- Fixed guide of a tiny screw-driven slide that positions an electrode; 6 mm of travel, no perceptible play.
- Datum: the face that this part is mounted against, on the slide's axis.
- Mount: a reamed 5 mm hole, as little as 4.6 mm deep.
- Moving block: 9 mm long, its centre travelling from 4.8 to 10.8 mm. It runs on a right-angled V whose faces are 2.8 mm from the axis. The opening is 6.9 mm wide.
- Opposite the V, a 5.3 mm round shoe presses with 40 N, its face 2.2 mm from the axis.
- The shoe's stem is the feed nut: 4.2 mm long, 3.2 mm wide, reaching 1.5 mm past the axis. It must be stopped at both ends of travel.
- Feed screw: M2 × 25 along the axis, head 3.8 × 2 mm at the mounted end. An 8.3 mm knob turns against the free end.
- Twelve a year. Dry, greased, adjusted daily.

Play is removed by pressing flat on flat, so this is a turned barrel with three milled flats: two at 2.8 mm for the V and one at 2.2 mm for the shoe. The 6.4 mm round between them clears the block's opening. Aluminium keeps it light, and hard anodising gives the flats a wearing skin. The spigot stays bare, because it is bonded into its hole.

From the shoulder it is 16.5 mm long: 0.3 mm of clearance, the 9 mm block, 6 mm of travel and 1.2 mm spare.

The slot is 3.3 mm wide, so the nut can't turn. It runs from 2.7 to 12.9 mm, the nut's length plus the travel, so its ends are the stops. Its floor lies 0.1 mm below the nut.

A 2.2 mm bore clears the screw. The head sinks into a pocket 4 mm wide and 2 mm deep in the 4.5 mm spigot, so nothing stands out behind the mount. Spigot and bores are turned in one chucking and stay concentric.

The part in OpenSCAD (millimetres):

```openscad
// Barrel. Guide of one fine slide, from its shoulder: two flats for the V and one for the shoe. The ends of its slot stop the nut

$fn = 96;

TRAVEL = 6;
BLOCK_T = 9;
BARREL_D = 6.4;
BARREL_L = 16.5;
SPIGOT_D = 5;
SPIGOT_L = 4.5;
WAY_AT = 2.8;
GIB_FLAT = 2.2;
HEAD_POCKET_D = 4;
HEAD_SEAT = 2.5;
GUIDE_FIRST = BLOCK_T / 2 + 0.3;
NUT_L = 4.2;
NUT_W = 3.2;
NUT_END = -1.5;
NUT_PLAY = 0.1;
BOND = 0.03;  // play of a spigot that is set in retaining compound
BORE_D = 2.2;
eps = 0.01;

BARREL_SLOT_W = NUT_W + NUT_PLAY;
BARREL_SLOT_FLOOR = NUT_END - NUT_PLAY;

r = BARREL_D / 2;
spigot = (SPIGOT_D - BOND) / 2;

module spigot() {
    rotate_extrude()
        polygon([
            [0, -SPIGOT_L], [spigot - 0.15, -SPIGOT_L], [spigot, 0.4 - SPIGOT_L],
            [spigot, 0], [0, 0]
        ]);
}

module guide() {
    difference() {
        rotate_extrude()
            polygon([[0, 0], [r, 0], [r, BARREL_L - 0.3], [r - 0.3, BARREL_L], [0, BARREL_L]]);
        for (flat = [[225, WAY_AT], [315, WAY_AT], [90, GIB_FLAT]])
            rotate([0, 0, flat[0]])
                translate([flat[1], -BARREL_D / 2, -eps])
                    cube([2, BARREL_D, BARREL_L + 2 * eps]);
    }
}

module end_bores() {
    translate([0, 0, -SPIGOT_L - eps]) {
        cylinder(d = BORE_D, h = SPIGOT_L + BARREL_L + 2 * eps);
        cylinder(d = HEAD_POCKET_D, h = SPIGOT_L - HEAD_SEAT + eps);
    }
}

module slot() {
    translate([0, BARREL_SLOT_FLOOR, GUIDE_FIRST + TRAVEL / 2])
        rotate([-90, 0, 0])
            linear_extrude(BARREL_D)
                hull()
                    for (side = [-1, 1])
                        translate([0, side * (TRAVEL + NUT_L - BARREL_SLOT_W) / 2])
                            circle(d = BARREL_SLOT_W);
}

difference() {
    union() {
        spigot();
        guide();
    }
    end_bores();
    slot();
}
```
